End wall for the left side of a loading shovel on a small carrier. 400 a year.

Shovel raised; datum at the lower rear edge of its chute; x rearward, z up; widths from the middle.
- Shell: 4 mm folded sheet, outer face through (0, 0), (-190, 181), (-200, 293), (-199, 413). It ends at ±291 at z = 0 and widens upward by 8.5 degrees each side.
- Digging lip: 6 mm strip, from the shell's top edge to (-215, 442).
- Arm mounting: an upright 8 mm plate, x = -118 to -110, z = 106 to 248, welded to this wall's outside. All the shovel's load passes there.
- Nothing may stand beyond 400 from the middle.

The load, 80 kg of soil or gravel, enters on the open rear side and slides out over the chute. Driving into a heap pushes with up to 3 kN on each end wall. Abrasion and stones.

The wall follows the shell's edges and has one long free edge, on the open side, which stones would dent if it were flat. So it is 4 mm S235, laser cut, with one shallow fold of 10 degrees.

The fold runs from the chute's edge at (0, 0) to (-167, 448). Behind it the wall leans outward, by up to about 13 mm. This stiffens the free edge and opens the mouth, so the load isn't wedged between the ends. In front of the fold the wall is flat, and the arm mounting is welded there, clear of the bend.

The wall lies outside the shell's cut edges and matches its outer profile, so the seam is on the outside, where a torch reaches it. At the top it runs on to the tip of the digging lip and closes the lip's end. With the shell's 8.5 degree taper it stays well inside the 400 mm limit.

The part in FreeCAD (millimetres):

```python
"""Left shovel end, raised. The datum at the chute's edge lies at x = 94, z = 1043 here; y = 0 is the middle and -y is left."""

from math import cos, radians, sin, tan

import FreeCAD as App
import Part
from FreeCAD import Vector


def polar(start, length, angle):
    return start[0] + length * cos(radians(angle)), start[1] + length * sin(radians(angle))


def xyz(point, y=0):
    return Vector(point[0], y, point[1])


ARM_Y = 372
SHOVEL_T, TAPER, FLARE = 4, 8.5, 10
SHELL = [(94, 1043), (-96, 1224), (-106, 1336), (-105, 1456)]
HEEL_Y = 318
LIP_L = 33
LIP_ANGLE = 119
LIP_TIP = polar(SHELL[-1], LIP_L, LIP_ANGLE)
CREASE = (-73, 1491)
BEND_R = 5 + SHOVEL_T  # on the shovel's inside skin
REACH = 350  # each way along the crease, well past the trimmed ends


def end_y(z):
    """The shovel narrows toward its chute: half its inside width at this height."""
    return HEEL_Y + (z - SHELL[1][1]) * tan(radians(TAPER))


top, tip = (xyz(p, -end_y(p[1])) for p in (CREASE, SHELL[0]))
outward = Vector(0, -cos(radians(TAPER)), -sin(radians(TAPER)))
along = (top - tip).normalize()
across = along.cross(outward)
middle = (top + tip) * 0.5

outline = [*SHELL[::-1], (104, 1051), (62, 1263), (38, 1406), (-40, 1497), LIP_TIP]
trim = Part.Face(Part.makePolygon([xyz(p) for p in outline + outline[:1]]))
trim = trim.extrude(Vector(0, -2 * ARM_Y, 0))


def at_crease(u, v, w=0):
    """Point at u across the crease, v outward and w along it."""
    return middle + across * u + outward * v + along * w


# The sheet's inner skin: a flat panel on each side of the bend
setback = BEND_R * tan(radians(FLARE / 2))
flare_start = polar((0, 0), setback, FLARE)
flare_end = polar((0, 0), 150, FLARE)
flare_outward = outward * cos(radians(FLARE)) - across * sin(radians(FLARE))

# Sheet thickened outward from that skin, its edges square to the metal
panels = []
for start, end, normal in (
    ((-300, 0), (-setback, 0), outward),
    (flare_start, flare_end, flare_outward),
):
    line = Part.makeLine(at_crease(*start, -REACH), at_crease(*end, -REACH))
    skin = line.extrude(along * (2 * REACH)).common(trim).Faces[0]
    panels.append(skin.extrude(normal * SHOVEL_T))


def bend_point(radius, angle, w=0):
    """Point in the bend, whose axis lies outside the shovel."""
    a = radians(angle)
    return at_crease(-setback + radius * sin(a), BEND_R - radius * cos(a), w)


def bend_end(a, b):
    """Face square to the bent metal, through the skin's edge along the outline from a to b."""
    normal = (xyz(b) - xyz(a)).cross(Vector(0, 1, 0))
    angles = [FLARE * i / 5 for i in range(-1, 7)]
    heights = [
        (xyz(a) - bend_point(BEND_R, angle)).dot(normal) / along.dot(normal) for angle in angles
    ]
    edges = []
    for radius in (BEND_R + 1, BEND_R - SHOVEL_T - 1):
        curve = Part.BSplineCurve()
        curve.interpolate(
            Points=[bend_point(radius, angle, w) for angle, w in zip(angles, heights)],
            Parameters=[float(angle) for angle in angles],
        )
        edges.append(curve.toShape())
    return Part.makeRuledSurface(edges[0], edges[1])


# The bend between the panels
r_in, r_out = BEND_R, BEND_R - SHOVEL_T
skin_arc, outer_arc = (
    Part.Arc(*[bend_point(r, angle, -REACH) for angle in (0, FLARE / 2, FLARE)]).toShape()
    for r in (r_in, r_out)
)
sides = [
    Part.makeLine(bend_point(r_in, angle, -REACH), bend_point(r_out, angle, -REACH))
    for angle in (0, FLARE)
]
profile = Part.Wire([skin_arc, sides[1], outer_arc, sides[0]])
bend = Part.Face(profile).extrude(along * (2 * REACH))
for a, b, direction in (
    (outline[2], outline[3], -1),
    (outline[3], outline[4], -1),
    (outline[-2], outline[-1], 1),
):
    bend = bend.cut(bend_end(a, b).extrude(along * (direction * 2 * REACH)))

result = panels[0].multiFuse([bend, panels[1]])
Part.show(result)
```
